Each eye of a reception robot has a small round display, and this part is the coloured iris in front of it. Two a robot, 200 a year.

Take the eye's axis, with zero at the front of the eye and minus going in. The socket is a plain bore of 33.3 mm. The display's flat front lies at −6 and closes the socket. From its middle a round glass, 12.6 mm across, stands forward to −0.5; this is the pupil, and it must stay uncovered. The iris should bulge like an eye, look glossy from a metre away, and stay put when it is wiped. It works indoors and carries no load.

What visitors see is a smooth blue dome with a dark pupil. That asks for a fine surface on a small piece. Resin printing gives the colour itself, but not the gloss: printed flat in layers of 0.05 mm, the shallow dome comes out in steps, which beside the pupil are over half a millimetre wide. So the front is rubbed smooth with fine wet paper and given a clear gloss lacquer, which is kept off the edge and the bore. 200 a year would not repay a polished mould.

The lens is a ring, 33 mm outside, so it has 0.15 mm all round in the socket for bonding. Its bore is 13 mm and clears the pupil's glass by 0.2. The back is flat and rests on the display at −6, which sets the depth without a ledge.

The front curves from zero at the pupil down to −3 at the rim. That is the bulge of the eye, and it still leaves a 3 mm edge to glue. With the bore's rim at zero, the glass sits half a millimetre inside it and is guarded when the eye is wiped.

CAD program (build123d, mm):

```python
"""Eye lens."""

from build123d import *

EYE_D = 33


def flowing(runs, plane=Plane.XY):
    """The face inside runs of points; each run is one smooth curve, and straight lines close the gaps between runs."""
    edges = []
    for run, after in zip(runs, [*runs[1:], runs[0]]):
        if len(run) > 1:
            edges.append(Edge.make_spline([Vector(p) for p in run]))
        if run[-1] != after[0]:
            edges.append(Edge.make_line(run[-1], after[0]))
    return plane * Face(Wire(edges))


r, pupil = EYE_D / 2, 6.5
with BuildPart() as lens:
    revolve(flowing([[(pupil, -6)], [(r, -6)], [(r, -3), (12, -1), (pupil, 0)]], Plane.XZ), Axis.Z)

result = lens.part
```
